Job: close the bearing housing at a pump's shaft end, hold the bearing cup in place and carry the shaft seal. 600 a year, two per pump.

Measured from the housing's outer face:
- Housing: 206 mm outside, bore 120 mm. Four M10 screws on a 184 mm circle, at 45° to the vertical.
- Bearing cup: its outer face is 9 mm inside. A shim ring, 104 × 120 × 0.5 mm, lies on it, and 0.05 mm of end float must remain.
- Shaft: 55 mm, stepping down 20 mm outside, where a pulley hub may begin.
- Seal: 55 × 80 × 10 mm, lip toward the oil.
- Shaft guard, on one side of the pump: clamped on the cover's face by two of the screws. Its hollow is at least 102 mm wide for the first 7 mm.

The bearing pushes outward with up to 10 kN. The outside is hosed down.

The spigot does the locating, so its length comes first: 9 − 0.5 − 0.05 = 8.45 mm. Its end is a ring from 104 to 120 mm that matches the shim, and an O-ring groove round it seals the housing bore.

Aluminium 6061-T6, turned and painted, is strong enough. Outward thrust bends the 6 mm flange between spigot and screws: 10,000 × 32 / (π × 120) = 850 N mm per mm, which gives about 140 MPa on average, against roughly 270 at yield. Each screw takes 2.5 kN.

The seal is pressed in from the inside against a shoulder 8 mm outside the housing face, so oil pressure can't push it out. That depth needs a hub: 94 mm wide and 11 mm high, it leaves 3 mm of metal over the seal, fits inside the guard and stops 9 mm short of the shaft's step. The 58 mm hole clears the shaft by 1.5 mm all round.

The model, in OpenSCAD:

```openscad
// Bearing cover.

$fn = 360;

GROOVE_W = 4;
GROOVE_DEPTH = 2.4;
M10_CLEAR = 11;
BOSS_Y = 185;
BEARING_D = 55;
BEARING_OD = 120;
BEARING_Y = 176;
SHIM_T = 0.5;
CUP_SEAT = BEARING_OD + 0.02;
CUP_FLOAT = 0.05;
COVER_D = 206;
COVER_T = 6;
COVER_CIRCLE = 184;
HUB_D = 94;
HUB_H = 11;
SHAFT_SEAL_OD = 80;
SEAL_W = 10;
SEAL_Z = 8;
SPIGOT_L = BOSS_Y - BEARING_Y - SHIM_T - CUP_FLOAT;
SEAL_MOUTH = SEAL_Z - SEAL_W - 2;
SEAL_LEAD = 1;

eps = 0.01;

// flange, hub and spigot
module cover() {
    flange_r = COVER_D / 2;
    hub_r = HUB_D / 2;
    spigot_r = (CUP_SEAT - 0.1) / 2;

    rotate_extrude()
        polygon([
            [0, -SPIGOT_L],
            [spigot_r - 0.5, -SPIGOT_L],
            [spigot_r, -SPIGOT_L + 0.5],
            [spigot_r, 0],
            [flange_r - 1, 0],
            [flange_r, 1],
            [flange_r, COVER_T - 1],
            [flange_r - 1, COVER_T],
            [hub_r, COVER_T],
            [hub_r, HUB_H - 1.5],
            [hub_r - 1.5, HUB_H],
            [0, HUB_H]
        ]);
}

// the groove for an O-ring that seals in the bearing bore
module groove() {
    rotate_extrude()
        translate([BEARING_OD / 2 - GROOVE_DEPTH, -SPIGOT_L / 2 - GROOVE_W / 2])
            square([GROOVE_DEPTH + 0.5, GROOVE_W]);
}

// spigot recess, seal bore with its lead-in, and shaft clearance
module bore() {
    rotate_extrude()
        polygon([
            [0, -SPIGOT_L - eps],
            [(BEARING_OD - 16) / 2, -SPIGOT_L - eps],
            [(BEARING_OD - 16) / 2, SEAL_MOUTH],
            [SHAFT_SEAL_OD / 2 + SEAL_LEAD, SEAL_MOUTH],
            [SHAFT_SEAL_OD / 2, SEAL_MOUTH + SEAL_LEAD],
            [SHAFT_SEAL_OD / 2, SEAL_Z],
            [(BEARING_D + 3) / 2, SEAL_Z],
            [(BEARING_D + 3) / 2, HUB_H + eps],
            [0, HUB_H + eps]
        ]);
}

module cover_bolts() {
    for (a = [45 : 90 : 315])
        rotate([0, 0, a])
            translate([COVER_CIRCLE / 2, 0, -eps])
                cylinder(d = M10_CLEAR, h = COVER_T + 2 * eps);
}

difference() {
    cover();
    groove();
    bore();
    cover_bolts();
}
```
